If a robot vacuum is dropped, its 40 g lithium cell must stay in the cradle, which at an assumed 100 g of shock means holding about 40 N upward. The cell is 18.4 mm across and lies level; taking its axis as datum, two 5.6 mm posts for thread-forming screws, 2.6 x 8 mm, end 2 mm above it, 14.5 mm to each side, and a self-adhesive foam pad, 16.4 x 10 mm and 4 mm thick, has to be squeezed by about a third on top of the cell. A driver comes from above, the place is dry, and the year's need is 200,000.

The clamp has two tasks: to press gently all the time, and to hold hard in a fall. A moulded ABS bridge, 14 mm wide, does both.

Its ceiling lies 2.7 mm above the cell, so the 4 mm foam is squeezed by a third and stops rattle. Foam alone would give way in a drop. Two ribs, 1.2 mm thick, therefore stand at the ends of the pad and follow the cell's curve with 0.3 mm of room. They catch it before it can leave the cradle.

The bridge is 1.6 mm thick and its ears 2 mm. Each ear takes 20 N with a lever of 3.2 mm from screw to wall, so it sees 64 N mm/9.3 mm³ = 7 MPa. The middle of the bridge works harder: if the ears give no restraint, it carries 20 N x 14.5 mm = 290 N mm. Roof and ribs together have about 9 mm³ there, which makes 32 MPa at the ribs' edges, still below the 40 MPa or so at which ABS yields. Round holes of 2.9 mm clear the screws. Everything draws up or down, and the mould needs no slide.

The part in FreeCAD (millimetres):

```python
"""Cell clamp. z is the height above the floor, with the cell's axis at z = 17; y runs along the cell."""

import math
import FreeCAD as App
import Part
from FreeCAD import Vector

WALL = 2  # ears
THIN = 1.6  # bridge
RIB = 1.2
DRAFT = 0.7  # degrees
FILLET = 0.6  # in inside corners
CLEAR_D = 2.9
GASKET_T = 2.7
CELL_Z = 17
CELL_D = 18.4
CRADLE_D = 19
CLAMP_SPAN, CLAMP_W, CLAMP_Z, CLAMP_ROOF = 29, 14, 19, CELL_Z + CELL_D / 2 + GASKET_T


def block(x0, x1, y0, y1, z, corner=0):
    """The outline of a rectangle at height z, with rounded corners if asked."""
    if not corner:
        return Part.makePolygon([Vector(x0, y0, z), Vector(x1, y0, z), Vector(x1, y1, z), Vector(x0, y1, z), Vector(x0, y0, z)])
    centres = [(x1 - corner, y1 - corner), (x0 + corner, y1 - corner), (x0 + corner, y0 + corner), (x1 - corner, y0 + corner)]
    arcs = [Part.makeCircle(corner, Vector(x, y, z), Vector(0, 0, 1), 90 * i, 90 * i + 90) for i, (x, y) in enumerate(centres)]
    edges = []
    for i, arc in enumerate(arcs):
        following = arcs[(i + 1) % 4]
        edges += [arc, Part.makeLine(arc.Vertexes[-1].Point, following.Vertexes[0].Point)]
    return Part.Wire(edges)


def drafted(x0, x1, y0, y1, wide, narrow, corner=0):
    """A block that narrows by the draft from height wide to height narrow."""
    inset = abs(narrow - wide) * math.tan(math.radians(DRAFT))
    base = block(x0, x1, y0, y1, wide, corner)
    end = block(x0 + inset, x1 - inset, y0 + inset, y1 - inset, narrow, corner - inset if corner else 0)
    return Part.makeLoft([base, end], True, True)


def clamp_room():
    room = drafted(-CRADLE_D / 2 - 0.2, CRADLE_D / 2 + 0.2, -CLAMP_W, CLAMP_W, CLAMP_Z, CLAMP_ROOF)
    edges = [e for e in room.Edges if e.CenterOfMass.z > CLAMP_ROOF - 0.01 and abs(e.CenterOfMass.x) > 1]
    return room.makeFillet(FILLET, edges)


def clamp_rib():
    half = CRADLE_D / 2 + 0.8
    rib = drafted(-half, half, -RIB / 2, RIB / 2, CLAMP_ROOF + 0.5, CELL_Z + CELL_D / 3 + (CRADLE_D - CELL_D) * 0)
    return rib.cut(Part.makeCylinder(CRADLE_D / 2, 2 * RIB, Vector(0, -RIB, CELL_Z), Vector(0, 1, 0)))


def make_cell_clamp():
    inside = CRADLE_D / 2 + 0.2
    bridge = drafted(-inside - THIN, inside + THIN, -CLAMP_W / 2, CLAMP_W / 2, CLAMP_Z, CLAMP_ROOF + THIN)
    ears = drafted(-CLAMP_SPAN / 2 - 3.5, CLAMP_SPAN / 2 + 3.5, -CLAMP_W / 2, CLAMP_W / 2, CLAMP_Z, CLAMP_Z + WALL, 3.5)
    clamp = bridge.fuse(ears).removeSplitter().cut(clamp_room())
    for side in (1, -1):  # two ribs keep the cell down in a fall
        clamp = clamp.fuse(clamp_rib().translated(Vector(0, side * (CLAMP_W / 2 - 1), 0)))
    for side in (1, -1):
        clamp = clamp.cut(Part.makeCylinder(CLEAR_D / 2, WALL, Vector(side * CLAMP_SPAN / 2, 0, CLAMP_Z)))
    return clamp.removeSplitter()


result = make_cell_clamp()
Part.show(result)
```
